Please design the seal between a thin steel door and its wall box. The box stands outdoors and must reach IP65.

Take the middle of the opening as datum. The box offers a flat lip all round, 240 x 210 inside and 256 x 226 outside. When the door is shut, 3.6 mm remains between the lip and the door's inner face, where the seal is bonded. The door's give can open that gap by about 0.6 mm at the corners.

On the door, a stiffening plate ends 117.5 to the right of the middle, and a hinge leaf begins 130 to the left. The seal must stay between and clear of both.

One lock and two hinges close the door, so the whole seal may push back with no more than 120 N. We build 4,000 boxes a year.

The force limit decides the material. The lip's centre line is 932 mm long; with its full 8 mm bearing at 15 kPa, the push is 932 x 8 x 0.015 = 112 N. That calls for a soft, skinned polyurethane foam of 10 to 15 kPa at 40% squeeze.

At 6 mm thick it is squeezed 2.4 mm, or 40%. If the gap opens by 0.6 mm, 30% is left.

The web is 11 mm wide, 1.5 mm more than the lip on each side, to allow for a door that hangs slightly off. It is also wider than thick, so it does not roll over. The frame measures 259 x 229 mm outside, which just clears the hinge leaf, and 237 x 207 mm inside, clear of the plate.

It is die-cut as one endless frame, with no joint to leak. Corner radii of 12 mm outside and 3 mm inside keep the web nearly even round the corner.

The model, in build123d:

```python
"""Door gasket."""

from build123d import *

WIDTH = 280
HEIGHT = 250
CHANNEL, LIP = 20, 8  # rain channel round the opening, and its sealing lip
OPEN_WIDTH, OPEN_HEIGHT = WIDTH - 2 * CHANNEL, HEIGHT - 2 * CHANNEL
GASKET_WIDTH, GASKET_CORNERS = 11, (3, 12)
GASKET = 6
CUT = Mode.SUBTRACT


def block(length, width, z0, z1, at=((0, 0),), mode=Mode.ADD, taper=0, corner=0):
    """Rectangles, extruded from z0 to z1 in the part being built; a taper narrows them."""
    with BuildSketch(Plane((0, 0, z0), (1, 0, 0), (0, 0, z1 - z0))) as plan:
        RectangleRounded(length, width, corner) if corner else Rectangle(length, width)
    solid = extrude(plan.sketch, abs(z1 - z0), taper=taper, mode=Mode.PRIVATE)
    with Locations(*at):
        add(solid, mode=mode)


# Die-cut from sheet instead of foamed in place
length, width = OPEN_WIDTH + LIP, OPEN_HEIGHT + LIP
with BuildPart() as gasket:
    block(length + GASKET_WIDTH, width + GASKET_WIDTH, 0, GASKET, corner=GASKET_CORNERS[1])
    block(length - GASKET_WIDTH, width - GASKET_WIDTH, 0, GASKET, corner=GASKET_CORNERS[0], mode=CUT)

result = gasket.part
```
